A whip aerial, 98 mm tall, must stand upright on a drone's arm although the arm, a smooth 34 mm tube, rises at 4 degrees. Design the piece between them: it holds the aerial's socket, a barrel 8 mm across and 8 mm deep, with its upper face 28.2 mm above the tube's axis, and lets the thin coaxial lead leave toward the hub. The tube must not be drilled here, a shell passes about 2.5 mm above the socket's face, and a hand may catch the aerial's tip with 5 N. We build 20 a year.

With no hole allowed in the tube, the piece has to be bonded, so it is a small saddle with as much contact as its footprint gives. The block is 16 x 14 mm, and its underside is hollowed to the tube's radius at a 4 degree tilt. That tilt is what sets the aerial upright along the arm. Across the arm the round saddle can still roll on the tube, so the foot's top is held level while the adhesive sets.

A 5 N pull at the tip is about 0.55 N m at the bond. Across the 14 mm width this peels at roughly 1 MPa, which an adhesive on clean ASA can hold.

The socket sits in an 8.2 mm bore, 8 mm deep, with 3 mm of plastic left above the tube. It is glued in, since the bore alone would let it turn or pull out. A 4 mm slot lets the coax out on the hub side. It is printed on its flat top face, so the saddle points upward and needs no support.

The model, in build123d:

```python
"""Aerial foot. A saddle on the arm that holds the aerial's socket; z = 0 is its top."""

import math
from build123d import *

ARM_Z, DIHEDRAL = 406, 4  # the arms' axes meet at this height and rise outward
TUBE_D = 34
AERIAL_R = 198
AERIAL_Z = 448
DOWN = (Align.CENTER, Align.CENTER, Align.MAX)
CUT = Mode.SUBTRACT


def arm_z(r):
    return ARM_Z + r * math.tan(math.radians(DIHEDRAL))


with BuildPart() as foot:
    with BuildSketch():
        RectangleRounded(16, 14, 3)
    extrude(amount=-14)
    with Locations(Pos(0, 0, arm_z(AERIAL_R) - AERIAL_Z) * Rot(0, 90 - DIHEDRAL, 0)):
        Cylinder(TUBE_D / 2 + 0.05, 40, mode=CUT)
    Cylinder(4.1, 8, align=DOWN, mode=CUT)
    Box(10, 4, 7, align=(Align.MAX, Align.CENTER, Align.MAX), mode=CUT)

result = foot.part
```
